- Seals the joint between a float valve's cage and the underside of a hollow plastic tank lid. All suction air passes through the middle.
- Lid: flat face with a 32 mm hole.
- Cage: flat flange, 78 mm across, with a 28 mm bore.
- Three M4 screws on a 66 mm circle, 120 degrees apart, go into rivet nuts in the lid. Each nut's flange is 8 mm across and stands 1 mm proud, and the cage is tightened down onto these flanges.
- Suction up to 10 kPa; damp air, dirty splashes, detergent.
- The lid's wall is moulded and not quite flat.
- 200 a year.

The nut flanges hold the cage 1 mm off the lid, so the seal has to fill a fixed gap that screw force cannot close. Soft closed-cell foam does that: 1.5 mm thick when free, it is squeezed by a third, and it still follows a moulded wall that waves a little. A harder rubber of that thickness could keep the cage from reaching its stops.

The ring is 80 mm across, 1 mm beyond the cage's flange all round. Its bore is 32 mm like the lid's hole, so no foam hangs in the air stream.

The three holes are 8.4 mm and clear the nut flanges, not just the screws; foam caught on a flange would tilt the cage. Laser cutting needs no die for so few pieces.

CAD program (FreeCAD, mm):

```python
"""Cage gasket. x and y are the machine's, so the ring's middle lies at FLOAT, not at the origin; z = 0 is its lower face."""

from math import cos, radians, sin
import FreeCAD as App
import Part
from FreeCAD import Vector

THIN_FOAM = 1.5
HATCH_X = 265
FLOAT = (HATCH_X, 85)


def polar(radius, angle, centre=(0, 0)):
    return centre[0] + radius * cos(radians(angle)), centre[1] + radius * sin(radians(angle))


FLOAT_SCREWS = [polar(33, a, FLOAT) for a in (90, 210, 330)]


def sheet_holes(points, d):
    return [Part.makeCylinder(d / 2, THIN_FOAM, Vector(x, y, 0)) for x, y in points]


ring = Part.makeCylinder(40, THIN_FOAM, Vector(*FLOAT, 0))
bore = Part.makeCylinder(16, THIN_FOAM, Vector(*FLOAT, 0))

result = ring.cut([bore] + sheet_holes(FLOAT_SCREWS, 8.4))
Part.show(result)
```
